- Closes the open end of an air piston: it keeps a lip seal on its seat and a sensor magnet in place.
- Datum: the piston's end face, 15 mm across with its edge chamfered to 14.4. A spigot of 6 mm diameter stands 4.4 mm out of it.
- The seal, 15 x 18 x 2, sits on the 15 mm diameter just behind the face.
- The ring magnet, 13 mm outside, 6.1 inside and 2 thick, lies against the face. Sensors outside the cylinder must read it.
- A push-on ring for the spigot, 12 mm across and 0.8 high, holds everything. Nothing may stand beyond the spigot's end.
- Cylinder bore 18 mm; the piston is guided elsewhere.
- Loads: about 3 N of seal drag. If a stop is set too far out, this end lands on a flat plate with the push of two pistons, 305 N, behind it.
- Air up to 0.6 MPa with a trace of oil. Needed: 600 a year.

A magnet sits inside, so steel would draw off its field. Aluminium 6061 does not, and it turns quickly from bar.

The outside is 17.4 mm. That leaves 0.3 mm to the bore all round, so the retainer never guides the piston, and it still stands 1.2 mm above the seal's seat to keep the seal on. The hole is 6.1 mm, a sliding fit on the spigot.

The length equals the spigot's 4.4 mm and divides into three. A pocket of 13.5 x 2 mm takes the magnet flush, so the rim bears on the piston's face. A recess 1.2 mm deep on the other side hides the push-on ring. Between them is a web of 1.2 mm, which the ring presses on.

If the piston lands on the plate, the outer rim could take it alone: where it meets the piston's face, between 13.5 and 14.4 mm diameter, 305 N on about 20 mm² is 15 MPa. The outer edge has a 0.5 mm chamfer.

The part in OpenSCAD (millimetres):

```openscad
// Seal retainer.

$fn = 96;

RACK_HALF = 33;
RACK_SEAL_AT = 26;
RACK_SEAL_W = 2.6;
SPIGOT_AT = RACK_SEAL_AT + RACK_SEAL_W;
RACK_MAGNET = [6.1, 13, 2];
KEEPER_D = 17.4;
KEEPER_L = RACK_HALF - SPIGOT_AT;
KEEPER_HOLE_D = 6.1;
KEEPER_POCKET_D = 13.5;
KEEPER_RECESS = 1.2;

eps = 0.01;
r = KEEPER_D / 2;

difference() {
    rotate_extrude()
        polygon([[0, 0], [r, 0], [r, KEEPER_L - 0.5], [r - 0.5, KEEPER_L], [0, KEEPER_L]]);

    // magnet pocket
    translate([0, 0, -eps])
        cylinder(d = KEEPER_POCKET_D, h = RACK_MAGNET[2] + eps);

    // through hole
    translate([0, 0, -eps])
        cylinder(d = KEEPER_HOLE_D, h = KEEPER_L + 2 * eps);

    // top recess
    translate([0, 0, KEEPER_L - KEEPER_RECESS])
        cylinder(d = KEEPER_POCKET_D, h = KEEPER_RECESS + eps);
}
```
